- Worm wheel that swings a table's head through 90.5°. It is also the spacer between the head and its pivot, so the tilt lock's torque passes through it.
- Datum: the head's seat; distances outwards along the tilt axis.
- Head: flat seat with a 50 mm centring bore, 9 mm deep. Five M12 threads, 21 mm deep, and a 10 mm dowel hole lie 60° apart on 48 mm radius; the pivot has through holes to match.
- Pivot: seats at 54 mm, with a 50 mm spigot 8 mm long.
- Worm: single start, right-hand, module 3, pressure angle 20°, lead angle 5°, 40.4 mm outside, nitrided. Its axis crosses at 29 mm, 89.5 mm from the tilt axis. Seen from the pivot, it lies 90° anticlockwise from the dowel with the head level, and 180.5° at the end of the swing. One turn must tilt the head 7.5°.
- Guard: a fixed steel ring, 151.05 mm inside, from 2 to 52.5 mm. The worm reaches in through a window, 78 mm long round the ring and 38 mm wide, from 10 to 48 mm. Wheel and guard together keep grease in the gear case.
- Loads: 300 Nm in lifting; 22 kN at the teeth if forced against a stop; 1,100 Nm from the lock.
- 40 a year.

Teeth are needed only where the worm reaches. The head swings 90.5° and the worm touches about 23° to each side, 137° in all. So the drum has 21 gaps at the spacing of 48, which span 150°. The rest stays plain.

The gaps are throated to wrap round the worm and run out about 15 mm to each side of its axis. Plain bands remain at both ends of the drum. At 150.55 mm they run 0.25 mm inside the guard, which holds back thick grease without a rubbing seal.

CuAl10 is stronger than tin bronze. That matters with 300/0.0723 = 4.1 kN on the teeth in normal lifting and 22 kN at a stop.

A spigot on one end and a recess in the other keep head, wheel and pivot in line. Five through holes for M12 screws and one for a dowel, on 48 mm radius, clamp all three together. The drum is turned, then the gaps are milled.

The part in CadQuery (millimetres):

```python
"""Tilt wheel."""

import math
import cadquery as cq


def polar(r, angle, *z):
    return (r * math.cos(math.radians(angle)), r * math.sin(math.radians(angle)), *z)


def tan(angle):
    return math.tan(math.radians(angle))


def steps(z, *rungs, edge=0.5):
    """Outline of a stepped shaft from (diameter, end) rungs, with its edges broken; of a bore, if edge is negative."""
    points, sizes = [], [None, *(d for d, _ in rungs), None]
    for before, (d, end), after in zip(sizes, rungs, sizes[2:]):
        first, last = (edge * bool(d and (other is None or (d - other) / edge > 2)) for other in (before, after))
        points += [(d / 2 - first, z), (d / 2, z + abs(first)), (d / 2, end - abs(last)), (d / 2 - last, end)]
        z = end
    return list(dict.fromkeys(points))


class WormPair:
    """A right-hand worm and its throated wheel, 20 degrees."""

    def __init__(self, module, starts, teeth, helix, face, shift=0, backlash=0.2):
        self.module, self.starts, self.teeth, self.face = module, starts, teeth, face
        self.backlash, self.ratio = backlash, starts / teeth
        self.lead = math.pi * module * starts / math.cos(math.radians(helix))
        self.worm_r, self.wheel_r = self.lead / tan(helix) / math.tau, self.lead / self.ratio / math.tau
        self.centres = self.worm_r + self.wheel_r + shift * module
        self.wheel_d = 2 * (self.wheel_r + (1 + shift) * module)


SLIP = 0.03
TILT_GEAR = WormPair(3, 1, 48, 5, 30.5)
FAR = 256
DRIVE_Y = 219
WHEEL_SEAT = 190
FLANGE_T = 12
SPIGOT_D = 50
SPIGOT_L = 8
TRUNNION_SCREW_R = 48
TILT_WHEEL_L = FAR - FLANGE_T - WHEEL_SEAT


def tooth_gaps(pair, z, first=0, count=None):
    """The throated gaps that the worm sweeps out of its wheel, whose middle plane is z; the first gap points along that angle."""
    reach, rim = pair.worm_r + 1.25 * pair.module, pair.wheel_d / 2 + 0.3

    def flank(r, h, side):
        angles = []
        for a in (k / 500 for k in range(-250, 251)):
            from_worm = math.hypot(pair.centres - r * math.cos(a), h)
            if from_worm < reach + 1e-6:
                thread = (pair.lead / pair.starts / 2 + pair.backlash) / 2 - (from_worm - pair.worm_r) * tan(20)
                angles.append(side * a + (thread - side * (r * math.sin(a) - pair.lead * math.asin(h / from_worm) / math.tau)) / pair.wheel_r)
        return cq.Vector(*polar(r, first + side * math.degrees(max(angles)), z + h))

    sections = []
    for h in (k * (pair.face + 0.5) / 6 for k in range(-3, 4)):
        root = pair.centres - math.sqrt(reach**2 - h**2)
        left, right = ([flank(root + share * (rim - root), h, side) for share in (0, 0.1, 0.3, 0.65, 1)] for side in (-1, 1))
        flanks = [cq.Edge.makeSpline(points, parameters=[0, 1, 2, 3, 4]) for points in (left, right)]
        sections.append(cq.Wire.assembleEdges([
            flanks[0], cq.Edge.makeLine(left[-1], right[-1]), flanks[1], cq.Edge.makeLine(right[0], left[0]),
        ]))
    gap = cq.Solid.makeLoft(sections)
    return cq.Compound.makeCompound([
        gap.moved(cq.Location((0, 0, 0), (0, 0, 1), 360 * k / pair.teeth)) for k in range(count or pair.teeth)
    ])


TILT_TEETH_Z, TILT_SECTOR = DRIVE_Y - WHEEL_SEAT, (60, 21)  # first gap and number of gaps

# (radius, z) outlines
outside = steps(-SPIGOT_L, (SPIGOT_D - SLIP, 0), (TILT_GEAR.wheel_d, TILT_WHEEL_L))
inside = steps(-SPIGOT_L, (32, TILT_WHEEL_L - SPIGOT_L - 1), (SPIGOT_D, TILT_WHEEL_L), edge=-0.5)

wheel = (
    cq.Workplane("XZ")
    .polyline(outside + inside[::-1])
    .close()
    .revolve(360, (0, 0, 0), (0, 1, 0))
    .cut(tooth_gaps(TILT_GEAR, TILT_TEETH_Z, *TILT_SECTOR))
)

# screws
wheel = (
    wheel.faces(">Z")
    .workplane(origin=(0, 0, 0))
    .polarArray(TRUNNION_SCREW_R, 60, 240, 5)
    .hole(13.5)
)

# dowel
wheel = (
    wheel.faces(">Z")
    .workplane(origin=(0, 0, 0))
    .pushPoints([(TRUNNION_SCREW_R, 0)])
    .hole(10)
)

result = wheel
```
